Behind a servo motor's frame, this part carries the rear bearing and lets the power leads out. From the middle of its joint with the frame, z forward and x toward the connectors, it meets a 164 mm frame bore, in a frame 173 mm square whose corners are hollowed for the motor's M12 mounting bolts at (±70.7, ±70.7); a brake housing at z = −29.5 with a 164 mm spigot 6.5 mm long, whose brake reaches forward to z = −21.5 with its screw heads and to z = −19 with its 46 mm hub; M8 screws at (47, 78) and every 90° from there, which pass through both, and two that hold this part alone at (−47, 78) and (47, −78); a 62 × 16 mm bearing with its front at z = 2, which must slide, carries 1,170 N and has a 2.8 mm spring washer behind it; and on the x side a terminal box with a 40 × 20 mm gasket at z = −10.5, M4 screws at y = ±30, z = −7.5 and −22.5, and feet 4.2 mm farther out than the gasket's seat. Winding connections fill radii 57 to 77 mm back to z = −13, four 3.1 mm leads in a silicone sleeve with a 0.6 mm wall, which is held in this part, pass the gasket, of which the earth lead ends on an M4 screw here, the brake brings 63 N m, and 6,000 are made yearly. Both joints are sealed to IP67 by O-rings of 1.5 mm cord; this part carries the front one, and the housing's spigot the rear one.

Two coaxial joints, a bearing seat and a side window suit a casting in A380, turned on both sides.

A 4 mm web starts at z = −16, which leaves 3 mm of air behind the winding connections. Six ribs tie it to the bearing hub. The seat is bored to 62.02 mm so that the outer ring can slide, and its floor carries the spring washer.

Cored reliefs in the lobes keep the walls even, and each M8 screw keeps a tube of metal to clamp. The outline follows a 173 mm square with hollowed corners.

On the connector side a 26 × 10 mm window takes the four leads side by side. The gasket's seat is milled at x = 85.8 mm and the pads for the feet at 90 mm, so the feet stop the squeeze. The earth screw has its own boss, milled after casting so that the terminal lies on bare metal.

The part in build123d (millimetres):

```python
"""Rear bracket."""

import math
from functools import cache
from build123d import *

STOCK = 0.5  # on cast faces that are machined
OUTER_DRAFT = 1
INNER_DRAFT = 2
RELIEF_WALL, RELIEF_R = 3, 0.8  # cored reliefs keep the castings' walls even
LEAD = 0.5
SEAL_LEAD, SEAL_LEAD_ANGLE = 1.5, 20  # lead-in of the bore that takes the brake housing's O-ring
DRILL_POINT = 140
PITCH = {2.5: 0.45, 3: 0.5, 4: 0.7, 6: 1, 8: 1.25}  # ISO 261 coarse
TAP_DRILL = {2.5: 2.05, 3: 2.5, 4: 3.3, 6: 5, 8: 6.8}
CLEAR = {2.5: 2.7, 3: 3.4, 4: 4.5, 6: 6.6, 8: 9}
SPIGOT_H, SPIGOT_WALL, SPIGOT_PLAY, MOULDED_PLAY, REGISTER_DEPTH = 6.5, 2.5, 0.06, 0.6, 7.5
GROOVE_AT = 2
GROOVE_W = 2.1
GROOVE_DEPTH = 1.15
MAIN_REGISTER = 164
CAP_REGISTER = 73
FLANGE_T = 18
FRAME_L = 96
BRACKET_L = 29.5
FRAME_AT = -FLANGE_T
BRACKET_AT = FRAME_AT - FRAME_L
FLANGE = 176
RIB_T = 3
HALF, LAND, HOLLOW_R, EDGE_R = 86.5, 57.5, 14, 2  # half the section, half a flat, corner hollows, edges
TIE = (47, 78)  # an M8 housing screw, along and across a flat; the four stand in a pinwheel
WHOLE_LOBE = (23, 66.5, 54.5, 83.5)
LOBE_SIDE = (23, 66.5, 39, 83.5)
SCREW_CORE_D, SCREW_TAIL, SCREW_TAIL_W = 9.2, (52.5, 69), 4  # a keyhole round each M8 screw leaves it a tube to clamp
LOBE_FLOOR, SCREW_FLOOR = 4.5, 6
ROOM_R = MAIN_REGISTER / 2 - SPIGOT_WALL
WEB_AT, WEB_T = -16, 4
REAR_BEARING, REAR_BEARING_AT, REAR_SEAT_PLAY = (30, 62, 16), -112, 0.02  # ISO 15, 6206; it slides in its seat
REAR_HUB_R, HUB_HOLE, REAR_RIBS, REAR_RIB_END = 36, 51, 6, 60
WAVE_HIGH = 2.8
EARTH_R, EARTH_ANGLE, EARTH_BOSS_D, EARTH_FACE_D, EARTH_TOP, EARTH_THREAD = 51, -90, 8.5, 10, -7, 8
BOX_SEAT_X, BOX_SEAT_W, BOX_PAD_X, BOX_PAD_W, WINDOW, WINDOW_AT = 85.8, 48, 90, 10, (26, 10), -10.5
REAR_HUB_END = REAR_BEARING_AT - BRACKET_AT
REAR_SEAT_FLOOR = REAR_HUB_END - REAR_BEARING[2] - WAVE_HIGH
BOX_FOOT_Y = -4.5
BOX_SCREWS = (60, 15)


def polar(r, angle):
    return (r * math.cos(math.radians(angle)), r * math.sin(math.radians(angle)))


def corners_of(width, height, y=0):
    return [(i * width / 2, y + j * height / 2) for i, j in ((1, 1), (-1, 1), (-1, -1), (1, -1))]


def lean(height, draft):
    return abs(height) * math.tan(math.radians(draft))


def level(z):
    return Plane.XY.offset(z)


def far_side(x, z):
    """The plane of a pad on the receptacle side: its x is up, its y along the motor."""
    return Plane(origin=(x, 0, z), x_dir=(0, 1, 0), z_dir=(1, 0, 0))


TIES = [(TIE[0], TIE[1]), (-TIE[1], TIE[0]), (-TIE[0], -TIE[1]), (TIE[1], -TIE[0])]
BRACKET_TIES = [(-TIE[0], TIE[1]), (TIE[0], -TIE[1])]
TIE_LOBES, BRACKET_LOBES, FREE_LOBES = [(90 * k, False) for k in range(4)], [(0, True), (180, True)], [(90, True), (270, True)]
BOX_HOLES = corners_of(*BOX_SCREWS, BOX_FOOT_Y)
EARTH = polar(EARTH_R, EARTH_ANGLE)


def half_section(points, corners=(), radius=1.5):
    """A section to revolve, from (r, z) points; those whose index is in corners are rounded."""
    with BuildSketch(Plane.XZ) as section:
        Polygon(*points, align=None)
        if corners:
            fillet([section.vertices().sort_by_distance((*points[k], 0))[0] for k in corners], radius)
    return section.sketch


def well_section(inner, outer, mouth, floor, draft=INNER_DRAFT):
    """A cored well between two radii, with draft and rounded floor corners."""
    slope = lean(floor - mouth, draft)
    return half_section([(inner, mouth), (inner + slope * (inner > 0), floor), (outer - slope, floor), (outer, mouth)], (1, 2) if inner else (2,))


def spigot_line(register, z, way):
    """A spigot's outline from its root to its tip, with the O-ring groove."""
    play = MOULDED_PLAY if register == CAP_REGISTER else SPIGOT_PLAY
    r, floor = (register - play) / 2, register / 2 - GROOVE_DEPTH
    line = [(r, 0), (r, GROOVE_AT), (floor, GROOVE_AT), (floor, GROOVE_AT + GROOVE_W), (r, GROOVE_AT + GROOVE_W), (r, SPIGOT_H - LEAD), (r - LEAD, SPIGOT_H)]
    return [(x, z + way * h) for x, h in line]


def spigot_cut(register, z, way, inner=0):
    """What the lathe takes off a joint face, its spigot, and the spigot's end as far in as inner."""
    tip, clear = z + way * SPIGOT_H, z + way * (SPIGOT_H + 2 * STOCK)
    return half_section([(FLANGE, z), *spigot_line(register, z, way), (inner, tip), (inner, clear), (FLANGE, clear)])


def bore_line(d, mouth, floor, inner, lead=LEAD, angle=45):
    """A bore's outline from its lead-in down to its floor, which runs in to the diameter inner."""
    way = math.copysign(1, floor - mouth)
    return [(d / 2 + lean(lead, angle), mouth), (d / 2, mouth + way * lead), (d / 2, floor), (inner / 2, floor)]


def seal_bore_line(d, mouth, floor, inner=0):
    return bore_line(d, mouth, floor, inner, SEAL_LEAD, SEAL_LEAD_ANGLE)


def bore_cut(line):
    return half_section([(0, line[0][1]), *line] + [(0, line[-1][1])] * (line[-1][0] > 0))


def drill_depth(size, thread):
    return thread + 2 * PITCH[size]


@cache
def tapped_hole(size, thread):
    """A blind tapped hole with its mouth at the origin, going down."""
    core, depth = TAP_DRILL[size] / 2, drill_depth(size, thread)
    with BuildPart() as hole:
        revolve(half_section([(0, 0), (size / 2, 0), (size / 2, -thread), (core, -thread), (core, -depth), (0, -depth - lean(core, 90 - DRILL_POINT / 2))]), Axis.Z)
    return hole.part


def from_front(z, places):
    return Locations(*[(x, y, z) for x, y in places])


def circles(z, places, d):
    with BuildSketch(level(z)) as sketch:
        with Locations(*places):
            Circle(d / 2)
    return sketch.sketch


def body_outline(z, inset=0):
    """The square with four hollowed corners, which leave room for the mounting bolts."""
    half, land = HALF - inset, LAND - inset
    with BuildSketch(level(z)) as outline:
        Rectangle(2 * half, 2 * land)
        Rectangle(2 * land, 2 * half)
        hollows, edges = outline.vertices().group_by(lambda v: round(math.hypot(v.X, v.Y)))
        fillet(hollows, HOLLOW_R)
        fillet(outline.vertices().filter_by(lambda v: v.to_tuple() in [e.to_tuple() for e in edges]), EDGE_R)
    return outline.sketch


def in_lobes(lobes, core):
    return [Rot(0, 0, turn) * (core.mirror(Plane.YZ) if mirrored else core) for turn, mirrored in lobes]


def lobe_reliefs(lobes, span, inner, mouth, floor):
    """The cores of reliefs in the lobes, outside the radius inner."""
    x0, y0, x1, y1 = span
    with BuildPart() as core:
        with BuildSketch(level(floor)) as relief:
            with Locations((x0, y0)):
                Rectangle(x1 - x0, y1 - y0, align=Align.MIN)
            Circle(inner, mode=Mode.SUBTRACT)
            fillet(relief.vertices(), RELIEF_R)
        extrude(amount=mouth - floor, taper=-OUTER_DRAFT)
    return in_lobes(lobes, core.part)


def screw_reliefs(lobes, mouth, floor):
    """The keyhole cores round the M8 screws."""
    with BuildPart() as core:
        with BuildSketch(level(floor)) as keyhole:
            SlotArc(Edge.make_line(TIE, SCREW_TAIL), SCREW_TAIL_W)
            with Locations(TIE):
                Circle(SCREW_CORE_D / 2)
            fillet(keyhole.vertices().sort_by_distance((*SCREW_TAIL, 0))[2:4], RELIEF_R)
        extrude(amount=mouth - floor, taper=-OUTER_DRAFT)
    return in_lobes(lobes, core.part)


REAR_BEARING_BORE = [*bore_line(REAR_BEARING[1] + REAR_SEAT_PLAY, REAR_HUB_END, REAR_SEAT_FLOOR, HUB_HOLE), (HUB_HOLE / 2, WEB_AT - WEB_T)]
BRACKET_REGISTER = seal_bore_line(MAIN_REGISTER, -BRACKET_L, REGISTER_DEPTH - BRACKET_L)


@cache
def rear_bracket_casting():
    parting, end, hub_end, inside = -BRACKET_L - STOCK, SPIGOT_H + STOCK, REAR_HUB_END + STOCK, MAIN_REGISTER / 2 + RELIEF_WALL - STOCK
    with BuildPart() as ribs:
        with BuildSketch(level(WEB_AT - 1)):
            with PolarLocations((REAR_HUB_R + REAR_RIB_END) / 2, REAR_RIBS, 30):
                Rectangle(REAR_RIB_END - REAR_HUB_R + 4, RIB_T + 1)
        extrude(amount=1 - WEB_AT, taper=INNER_DRAFT)
        revolve(half_section([(0, WEB_AT - 1), (REAR_RIB_END + 1, WEB_AT - 1), (REAR_HUB_R, -2), (0, -2)]), Axis.Z, mode=Mode.INTERSECT)
    with BuildPart() as casting:
        extrude(body_outline(parting), BRACKET_L + 2 * STOCK, taper=OUTER_DRAFT)
        with BuildSketch(level(parting)):  # pads for the feet of the terminal box
            with Locations((BOX_PAD_X + 2 * STOCK, 0)), GridLocations(1, BOX_SCREWS[0], 1, 2):
                Rectangle(6, BOX_PAD_W, align=(Align.MAX, Align.CENTER))
        extrude(amount=BRACKET_L + 2 * STOCK, taper=OUTER_DRAFT)
        extrude(circles(STOCK, [(0, 0)], MAIN_REGISTER + 3 * STOCK), SPIGOT_H, taper=INNER_DRAFT)
        revolve(well_section(REAR_HUB_R, ROOM_R, end, WEB_AT, 1.5 * OUTER_DRAFT), Axis.Z, mode=Mode.SUBTRACT)
        extrude(circles(hub_end, [(0, 0)], 2 * REAR_RIB_END), SPIGOT_H, mode=Mode.SUBTRACT)
        add(ribs.part)
        extrude(circles(WEB_AT - 1, [EARTH], EARTH_BOSS_D + 1), EARTH_TOP + STOCK - WEB_AT + 1, taper=INNER_DRAFT)
        revolve(well_section(0, REAR_BEARING[1] / 2 - STOCK, hub_end, REAR_SEAT_FLOOR + STOCK, OUTER_DRAFT * 1.5), Axis.Z, mode=Mode.SUBTRACT)
        revolve(well_section(0, MAIN_REGISTER / 2 - STOCK, parting, WEB_AT - WEB_T), Axis.Z, mode=Mode.SUBTRACT)
        add(lobe_reliefs(FREE_LOBES, WHOLE_LOBE, inside, parting, -LOBE_FLOOR), mode=Mode.SUBTRACT)
        for lobes, mouth, floor in ((TIE_LOBES, parting, -LOBE_FLOOR), (BRACKET_LOBES, STOCK, SCREW_FLOOR - BRACKET_L)):
            add(lobe_reliefs(lobes, LOBE_SIDE, inside, mouth, floor) + screw_reliefs(lobes, mouth, floor), mode=Mode.SUBTRACT)
    return casting.part


with BuildPart() as bracket:
    add(rear_bracket_casting())
    revolve(spigot_cut(MAIN_REGISTER, 0, 1), Axis.Z, mode=Mode.SUBTRACT)
    split(bisect_by=level(-BRACKET_L))
    extrude(circles(REAR_HUB_END, [(0, 0)], 2 * REAR_RIB_END), SPIGOT_H, mode=Mode.SUBTRACT)
    revolve(bore_cut(REAR_BEARING_BORE), Axis.Z, mode=Mode.SUBTRACT)
    revolve(bore_cut(BRACKET_REGISTER), Axis.Z, mode=Mode.SUBTRACT)
    with from_front(0, TIES + BRACKET_TIES):
        Hole(CLEAR[8] / 2)
    extrude(circles(EARTH_TOP, [EARTH], EARTH_FACE_D), 2 * STOCK, mode=Mode.SUBTRACT)  # bare metal under the earth terminal
    with from_front(EARTH_TOP, [EARTH]):
        add(tapped_hole(4, EARTH_THREAD), mode=Mode.SUBTRACT)
    split(bisect_by=far_side(BOX_PAD_X, 0), keep=Keep.BOTTOM)
    with BuildSketch(far_side(BOX_SEAT_X, -BRACKET_L / 2)):  # the gasket's seat
        Rectangle(BOX_SEAT_W, BRACKET_L + 2)
    extrude(amount=BOX_PAD_X - BOX_SEAT_X, mode=Mode.SUBTRACT)
    with BuildSketch(far_side(BOX_SEAT_X, WINDOW_AT)):
        SlotOverall(*WINDOW)
    extrude(amount=ROOM_R - BOX_SEAT_X - 4, mode=Mode.SUBTRACT)
    with Locations(far_side(BOX_PAD_X, WINDOW_AT)), Locations(*BOX_HOLES):
        Hole(4 / 2, BOX_PAD_X - HALF + RELIEF_WALL + 1)  # M4

result = bracket.part
```
